We need an end piece for the top of a square mast tube, to carry a 2 mm antenna plate.

- Tube: 25 mm outside, bore 22 mm nominal and 21.45 at the tightest, corners rounded.
- A sliding camera clamp with a 25.5 mm square bore must pass over the end piece once it is fitted, so nothing may stick out past the tube.
- Plate: lies flat on top. Its fixings and their heads must stay inside a slot 21 × 9 mm centred on the axis, since the antenna's pad covers the rest.
- The end piece must come off again in the field, together with plate and antenna.

A snag of 30 N can act at the plate's edge, up to 140 mm from the axis. Outdoors; 25 a year.

The clamp has to slide over it, so the plug hides in the tube. Its body is 21.4 mm square and 14 mm deep, just under the tightest bore, with 1.5 mm corner radii and a 0.5 mm lead-in chamfer. A 2 mm cap, 24.4 mm square, rests on the tube's end and stays within its outline.

Two M4 threads, 12 mm apart, hold the plate. Screw heads of 7.6 mm then span 19.6 mm and fit the slot. The threads run through all 16 mm, so a 12 mm screw has 10 mm of grip. Two screws also keep the plate from turning.

A 3 mm spring pin crosses tube and plug 8 mm below the cap. It passes between the two threads with 2.5 mm to spare, ends flush, and is driven out with a punch to take everything off.

At the plate's far corner 30 N gives 4.2 N·m, about 300 N over the plug's depth. It is milled from 6061 bar.

The model, in OpenSCAD:

```openscad
// Mast plug. With the camera clamp run down and the spring pin driven out, it lifts off with top plate and antenna

$fn = 96;

TUBE = 25;
TUBE_WALL = 1.5;
TUBE_R = 1.5;
TUBE_BORE = TUBE - 2 * TUBE_WALL;
PLUG_L = 14;
PLUG_CAP = 2;
PLUG_PLAY = 0.6;
PLUG_SCREWS = 12;
PIN_D = 3;
PIN_DOWN = 8;
FACING_Y = [-90, 0, 0];  // turns z to +y
CHAMFER = 0.5;
eps = 0.01;

module rounded_square(size, r) {
    offset(r = r) square(size - 2 * r, center = true);
}

// Rounded square bar from z = 0 up, chamfered around its bottom
module chamfered_bar(size, r, h, c) {
    at = size / 2 - r;
    hull()
        for (x = [-at, at], y = [-at, at])
            translate([x, y, 0]) {
                cylinder(h = c, r1 = r - c, r2 = r);
                translate([0, 0, c]) cylinder(h = h - c, r = r);
            }
}

module plug() {
    difference() {
        union() {
            translate([0, 0, -PLUG_L])
                chamfered_bar(TUBE_BORE - PLUG_PLAY, TUBE_R, PLUG_L + eps, CHAMFER);
            linear_extrude(PLUG_CAP)
                rounded_square(TUBE - PLUG_PLAY, TUBE_R);
        }
        for (x = [-PLUG_SCREWS / 2, PLUG_SCREWS / 2])
            translate([x, 0, -PLUG_L - eps])
                cylinder(h = PLUG_L + PLUG_CAP + 2 * eps, d = 4);  // M4
        translate([0, 0, -PIN_DOWN])
            rotate(FACING_Y)
                cylinder(h = TUBE, d = PIN_D, center = true);
    }
}

plug();
```
